- The hub takes torque from a gear motor's shaft and carries a rover wheel, with the motor inside it.
- Datum: wheel axis and mid-plane; outboard is positive.
- Motor shaft: 10 mm, reaching to +47, with a 3 mm key from +29 to +45 that stands 6.2 mm from the axis.
- Fixed motor cup: 48 mm diameter up to +24, entering from inboard.
- Inboard bearing: 50 × 65 × 7, on the cup, from −47 to −40.
- Inner disc: 4 mm thick, bore 70.2 mm, its outboard face at −43.
- Outer disc: from +43 to +47, bore 17.2 mm. An axle stub with a 17 mm bore, 4 mm deep, follows it. Six M4 screws on a 28 mm circle hold both.
- Loads: 18 N m peak, 240 N radial.
- Four a year.

The key decides the material. At 18 N m it presses with about 3,200 N on 16 × 1.2 mm of keyway, or 170 MPa. 6061 would leave a factor of about 1.6; 7075 leaves about 3.

The hub is a turned cup. The bearing seat, 64.98 mm for a press fit, and the 10.03 mm shaft bore are cut in one chucking, so that the shaft isn't bent once a turn. The keyway is then broached. Between them a 52 mm bore clears the motor cup by 2 mm all round, inside a 2.5 mm wall.

Inboard, a 70 mm spigot and a 75 mm shoulder locate the inner disc. Outboard, a 16.95 mm spigot, 7 mm long, passes through the outer disc and 3 mm into the axle stub, which keeps the stub in line. The 15 mm end wall holds the six M4 threads.

The part in FreeCAD (millimetres):

```python
"""Wheel hub."""

import math
import FreeCAD as App
import Part
from FreeCAD import Vector

EDGE = 0.5
TIGHT = 0.02


def polar(r, angle):
    return (r * math.cos(math.radians(angle)), r * math.sin(math.radians(angle)))


def circle_of(count, pcd, start=0):
    return [polar(pcd / 2, start + 360 * k / count) for k in range(count)]


TYRE_W = 86
HUB_HOLES = circle_of(6, 28, 30)
HUB_OUT = [(70, -47, -43), (75, -43, -34), (57, -34, 43), (16.95, 43, 50)]
HUB_IN = [(65 - TIGHT, -47, -40), (59, -40, -38), (52, -38, 28), (10.03, 28, 50)]  # 6810 seat and motor shaft
WHEEL_MOTOR = dict(shaft=(10, 27), key=(3, 16))
KEY_PLAY = 0.2


def holes(z, points, d, depth):
    return [Part.makeCylinder(d / 2, depth, Vector(x, y, z - depth)) for x, y in points]


def block(x0, x1, y0, y1, z0, z1):
    return Part.makeBox(x1 - x0, y1 - y0, z1 - z0, Vector(x0, y0, z0))


def contour(steps, sign, edge=EDGE):
    """(radius, z) along the outside (sign 1) or inside (-1) of a turned piece, with every edge that stands out chamfered."""
    points = []
    for k, (d, z0, z1) in enumerate(steps):
        for z, way, other in ((z0, 1, k - 1), (z1, -1, k + 1)):
            step = sign * (d - steps[other][0]) / 2 if 0 <= other < len(steps) else 2 * edge
            c = min(edge, step, (z1 - z0) / 3)
            corner = [(d / 2 - sign * c, z), (d / 2, z + way * c)] if c > 0 else [(d / 2, z)]
            points += [p for p in corner[::way] if not points or math.dist(p, points[-1]) > 1e-6]
    return points


def turned(outside, inside, edge=EDGE):
    """Half the section of a turned piece."""
    points = [Vector(r, 0, z) for r, z in contour(outside, 1, edge) + contour(inside, -1, edge)[::-1]]
    return Part.Face(Part.makePolygon(points + points[:1]))


def key_top(motor):
    """From the axis; the key lies toward +x."""
    return motor["shaft"][0] / 2 + 0.4 * motor["key"][0]


def keyway(motor, z0, z1):
    half = motor["key"][0] / 2
    return block(0, key_top(motor) + KEY_PLAY, -half, half, z0, z1)


part = turned(HUB_OUT, HUB_IN).revolve(Vector(0, 0, 0), Vector(0, 0, 1), 360)
part = part.cut(keyway(WHEEL_MOTOR, *HUB_IN[-1][1:]))
part = part.cut(holes(TYRE_W / 2, HUB_HOLES, 4, TYRE_W / 2 - HUB_IN[-1][1]))

result = part.removeSplitter()
Part.show(result)
```
